Behind a wearer's neck this part carries a head pad between two spring rods; 1,500 are needed a year. Measured from its own rearmost point, in the middle, each end is held by two 2.9 mm screws, 12.8 mm apart, centred 65 mm outward, 32 mm forward and level with that point; each row of screws runs outward, forward and upward in the proportion 58 : 70 : 42, under a clamp that reaches 11 mm to either side along the row. The pad is fixed to its front by hook-and-loop tape 25 mm wide, on a curve of 64 mm radius; the part carries 34 N, must let the pad tilt 15 degrees each way and the rods move unequally, and gets wet with sweat.

A stiff bar would tie the rods together, so this has to be something that pulls but also twists and folds. I take webbing 25 mm wide and 1 mm thick, as wide as the tape that is sewn to it. At 34 N it sees only 34 / 25 = 1.4 MPa.

The weak point of webbing is a hole near its end, where the threads comb out. A TPU-coated webbing holds them together, so I can punch two eyes of 3 mm at each end.

Round the pad's curve and on to the clamps, the cut length is about 180 mm. The band meets the rows of screws at a slant, so both ends are cut about 23 degrees off square to lie true under the clamps. They end 13 mm past the middle of the screws, 2 mm beyond the clamp. One stroke of a die punches the eyes and parts the band, which keeps eyes and slanted end in line.

CAD program (build123d, mm):

```python
"""Head band.

The origin lies in the middle of the webbing's thickness, 0.5 mm in front of the band's rearmost point. X runs to the wearer's left, Y up and Z forward.
The clamps' places are worked out from the spring rods, which stand in anchors on the two straps of the wearer's harness.
STRAP_END, PAD_AT and BAND_Z are given in the harness's own frame: there X runs to the left too, but Y backward and Z up.
"""

import functools
import math
from typing import NamedTuple
from build123d import *

STRAP_END = (160, -14.5, 5)  # middle of the left strap's lower end
LEAN, SPLAY = 22, 12.5  # the straps lean forward, and close in toward the neck
WEB_T = 1
ROD_OFF = 15.5
ROD_START, ROD_STRAIGHT = 27, 229
ROD_BACK, ROD_BACK_R, ROD_RISE, ROD_UP, ROD_UP_R, ROD_NECK = 58, 135, 20, 12, 100, 16
BLOCK_H = 35
BLOCK_IN = -5
BLOCK_TURN = 45
SOCKET_L = 32
SQUEEZE = 0.15
PAD_SCREW_Y = 6.4
BAND_W, BAND_R, BAND_Z, BAND_PAST, BAND_EYE_D = 25, 15, 423, 13, 3  # TPU-coated webbing, which doesn't comb out at a hole
FASTENER_T = 2
PAD_AT = (0, -47, 428)
PAD_ARC = 22
PAD_ARC_R = 58
MESH_T, CUSHION_T, BACKING_T = 1, 5, 0.5
PLATE_T = 1.5
PAD_T = MESH_T + CUSHION_T + PLATE_T + BACKING_T


def sin(degrees):
    return math.sin(math.radians(degrees))


def cos(degrees):
    return math.cos(math.radians(degrees))


def tan(degrees):
    return math.tan(math.radians(degrees))


class Fold(NamedTuple):
    """A rolled fold in cloth. A positive angle folds toward +Z of the flat; skew slants its line."""

    angle: float
    radius: float
    skew: float = 0

    @property
    def arc(self):
        return math.radians(abs(self.angle)) * self.radius

    @property
    def run(self):
        return self.arc / cos(self.skew)

    def turn(self, start, share=1):
        """Carries the flat behind the fold to its place."""
        line, centre = Pos(start, 0) * Rot(Z=-self.skew), Pos(Z=math.copysign(self.radius, self.angle))
        return line * centre * Rot(Y=-self.angle * share) * centre.inverse() * Pos(X=-self.arc * share) * line.inverse()


def length_of(path):
    return sum(step.run if isinstance(step, Fold) else step for step in path)


class Drape:
    """Flat cloth laid along a path of straight lengths and folds. Its origin lies `before` from the path's start."""

    def __init__(self, path, before=0):
        self.start, self.end, self.folds, self.flats = -before, -before, [], [Location()]
        for step in path:
            if isinstance(step, Fold):
                self.folds.append((self.end, step))
                self.flats.append(Plane(self.flats[-1] * step.turn(self.end)).location)
            self.end += length_of([step])
        home = self.at(0).inverse()
        self.flats = [Plane(home * flat).location for flat in self.flats]

    def at(self, u, v=0, h=0):
        """Where the point (u, v) of the flat lies, h above the cloth's middle."""
        for (start, fold), flat in reversed(list(zip(self.folds, self.flats))):
            share = ((u - start) * cos(fold.skew) - v * sin(fold.skew)) / fold.arc
            if share > 0:
                return flat * fold.turn(start, min(share, 1)) * Pos(u, v, h)
        return self.flats[0] * Pos(u, v, h)


def both_ways(half, other=None):
    """A drape that runs to both sides of its middle, alike unless the other half is given."""
    first = half[0]
    middle = first._replace(angle=2 * first.angle) if isinstance(first, Fold) else 2 * first
    other = [step._replace(skew=-step.skew) if isinstance(step, Fold) else step for step in (other or half)[:0:-1]]
    return Drape([*other, middle, *half[1:]], length_of([*other, first]))


def fold_into(path, plane, radius):
    """The straight length and the fold that bring a strap from the end of path into a plane, which is given in the frame of the path's start."""
    seen = Plane(Drape([*path, 1]).at(length_of(path)).inverse() * plane)
    side = -math.copysign(1, seen.z_dir.X)
    angle, skew = math.degrees(math.acos(seen.z_dir.Z)), math.degrees(math.atan(-seen.z_dir.Y / seen.z_dir.X))
    return [seen.origin.dot(seen.z_dir) / seen.z_dir.X - radius * tan(angle / 2) / cos(skew), Fold(side * angle, radius, skew)]


def strip(drape, width, low=-WEB_T / 2, high=WEB_T / 2, past=0):
    """Cloth of one width along a drape, between two heights."""
    begins = [(drape.start - past, 0), *((start + fold.run, fold.skew) for start, fold in drape.folds)]
    ends = [*((start, fold.skew) for start, fold in drape.folds), (drape.end + past, 0)]
    half = width / 2
    with BuildPart() as cloth:
        for k, (flat, (a, slant_a), (b, slant_b)) in enumerate(zip(drape.flats, begins, ends)):
            with BuildSketch(Plane(flat).offset(low)):
                lean_a, lean_b = half * tan(slant_a), half * tan(slant_b)
                Polygon((a - lean_a, -half), (b - lean_b, -half), (b + lean_b, half), (a + lean_a, half), align=None)
            extrude(amount=high - low)
            if k == len(drape.folds):
                break
            fold = drape.folds[k][1]
            middles = [drape.at(b + fold.run * n / 4, 0, (low + high) / 2) for n in range(5 if fold.skew else 1)]
            with BuildSketch(*(Plane(middle * Rot(Z=-fold.skew) * Plane.YZ.location) for middle in middles)):
                Rectangle(width / cos(fold.skew), high - low)
            if fold.skew:
                loft()
            else:
                revolve(axis=Axis((b, 0, math.copysign(fold.radius, fold.angle)), (0, -fold.angle, 0)).located(flat), revolution_arc=abs(fold.angle))
    return cloth.part


def anchor(side):
    """The frame of an anchor: side 1 is the left, -1 the right."""
    return Pos(side * STRAP_END[0], *STRAP_END[1:]) * Rot(X=LEAN) * Rot(Y=-side * SPLAY) * Pos(Y=-ROD_OFF)


ROD_STEPS = [ROD_STRAIGHT, Fold(ROD_BACK, ROD_BACK_R), ROD_RISE, Fold(-ROD_UP, ROD_UP_R), ROD_NECK + SOCKET_L]
ROD_RUN = Drape(ROD_STEPS)
ROD_FRAME = Plane((0, 0, ROD_START), x_dir=(0, 0, 1), z_dir=(0, 1, 0)).location
BLOCK_SEAT = Pos((ROD_FRAME * ROD_RUN.at(ROD_RUN.end - SOCKET_L)).position) * Rot(X=ROD_UP - ROD_BACK)


def block_place(side):
    return anchor(side) * BLOCK_SEAT * Rot(Z=90 + side * (BLOCK_TURN - 90))


CLAMP_FRAME = Plane((BLOCK_IN - WEB_T + SQUEEZE, 0, BLOCK_H / 2), x_dir=(0, -1, 0), z_dir=(-1, 0, 0)).location
PAD_PLACE = Plane(PAD_AT, x_dir=(1, 0, 0), z_dir=(0, -1, 0)).location
BAND_OFF = PAD_T / 2 + FASTENER_T + WEB_T / 2
BAND_PLACE = PAD_PLACE * Pos(0, BAND_Z - PAD_AT[2], -BAND_OFF)


@functools.cache
def band_layout():
    """The band lies on the pad's back, runs off it and folds into the plane of each clamp. Gives its drape and the left clamp's place on its flat."""
    wrap = Fold(PAD_ARC, PAD_ARC_R + BAND_OFF)
    clamp = BAND_PLACE.inverse() * block_place(1) * CLAMP_FRAME * Pos(Z=SQUEEZE - WEB_T / 2)
    half = [wrap, *fold_into([wrap], clamp, BAND_R)]
    mark = Plane(Drape([*half, 1]).flats[-1].inverse() * clamp)
    return both_ways([*half, mark.origin.X + BAND_W - length_of(half)]), mark


drape, mark = band_layout()
cloth = strip(drape, BAND_W)
with BuildPart() as ends:
    with BuildSketch(Plane(drape.flats[-1] * mark.location)):
        with GridLocations(2 * PAD_SCREW_Y, 0, 2, 1):
            Circle(BAND_EYE_D / 2)
        with Locations((BAND_PAST, 0)):
            Rectangle(2 * BAND_W, 3 * BAND_W, align=(Align.MIN, Align.CENTER))
    extrude(amount=WEB_T, both=True)
    mirror(about=Plane.YZ)
with BuildPart() as band:
    add(cloth)
    add(ends.part, mode=Mode.SUBTRACT)

result = band.part
```
